This part fixes a right-angle vacuum elbow to an upward-facing pump port and carries the elbow's upright tube. Heights are from the port face, on the port's axis.

- Port: 235 mm outside, eight M10 bolts on a 210 mm circle. Its own groove holds an O-ring that bears between 175 and 185 mm diameter.
- The elbow's level leg points midway between two bolts.
- Tube: 101.6 mm outside, up to 101.98 mm as supplied, with a 97.4 mm bore. It is 304L stainless. Its square end sits 6.5 mm above the port face.
- Side load: 1,425 N, 122 mm above the port face, with 1.5 bar inside.
- High vacuum in normal use, baked at 150 °C. No trapped gas between tube and flange.
- The sealing side must stay within 0.1 mm of flat once the tube is fixed.
- 200 a year.

The hard part is joining a tube to a disc that must stay flat. I weld once, inside the bore, so the gap round the tube opens to the air and traps nothing. The flange is 304L, like the tube.

At 13 mm thick, the tube's seat lies at mid-thickness, where weld shrinkage has little leverage to dish the disc. A relief 110 mm across and 4.5 mm deep leaves a 2 mm shoulder under the tube, thin enough to fuse with its 2.1 mm wall. The socket is 102.1 mm across, so the largest tube enters.

The seal face is plain, since the port has the groove. Eight 12 mm holes start 22.5 degrees from the level leg. The side load adds at most 4 × 1,425 × 122 / (8 × 210) = 414 N to a bolt, and pressure within 185 mm adds 504 N; both are small for M10.

A ring is laser-cut from 15 mm plate, turned on its back and drilled. The seal face is turned last.

CAD program (FreeCAD, mm):

```python
"""Bolted flange. The seal face lies on z = 0, and the socket opens upward."""

import math

import FreeCAD as App
import Part
from FreeCAD import Vector

EDGE = 0.5  # chamfer on rims and socket mouths
BREAK = 0.3  # chamfer on bolt holes and the mouth of the weld relief
TUBE_D = 101.6
WALL = 2.1
BORE = TUBE_D - 2 * WALL
SOCKET_D = TUBE_D + 0.5  # takes tube at its upper limit, 0.38 over size
LIP = 2  # the shoulder that stops the tube, thin enough to fuse with its wall
BASE_D = 235
BASE_T = 13  # thicker than the 12 of JIS B 2290 VF 150
BOLT_CIRCLE = 210
BOLT_D = 12
BOLTS = 8
BOLT_START = 180 / BOLTS  # the holes straddle the plane of the bend
BASE_SEAT = BASE_T / 2  # the seam lies at mid-thickness, where its shrinkage doesn't dish the disc
RELIEF_D = 110  # sets the bead back from the seal face
RELIEF_DEPTH = BASE_SEAT - LIP


def circles(shape, diameter):
    """The circular edges of this diameter, from the lowest up."""
    found = [
        e for e in shape.Edges
        if isinstance(e.Curve, Part.Circle) and abs(e.Curve.Radius - diameter / 2) < 1e-4
    ]
    return sorted(found, key=lambda e: e.Curve.Center.z)


flange = Part.makeCylinder(BASE_D / 2, BASE_T)
flange = flange.makeChamfer(EDGE, circles(flange, BASE_D))

# bore and weld socket
flange = flange.cut(Part.makeCylinder(BORE / 2, BASE_T + 2, Vector(0, 0, -1)))
flange = flange.cut(Part.makeCylinder(SOCKET_D / 2, BASE_T - BASE_SEAT, Vector(0, 0, BASE_SEAT)))
flange = flange.makeChamfer(EDGE, [circles(flange, SOCKET_D)[-1]])

# weld relief
flange = flange.cut(Part.makeCylinder(RELIEF_D / 2, RELIEF_DEPTH))
flange = flange.makeChamfer(BREAK, [circles(flange, RELIEF_D)[0]])

# bolt holes
holes = []
for i in range(BOLTS):
    angle = math.radians(BOLT_START + i * 360 / BOLTS)
    x = BOLT_CIRCLE / 2 * math.cos(angle)
    y = BOLT_CIRCLE / 2 * math.sin(angle)
    holes.append(Part.makeCylinder(BOLT_D / 2, BASE_T + 2, Vector(x, y, -1)))
flange = flange.cut(holes)
flange = flange.makeChamfer(BREAK, circles(flange, BOLT_D))

result = flange
Part.show(result)
```
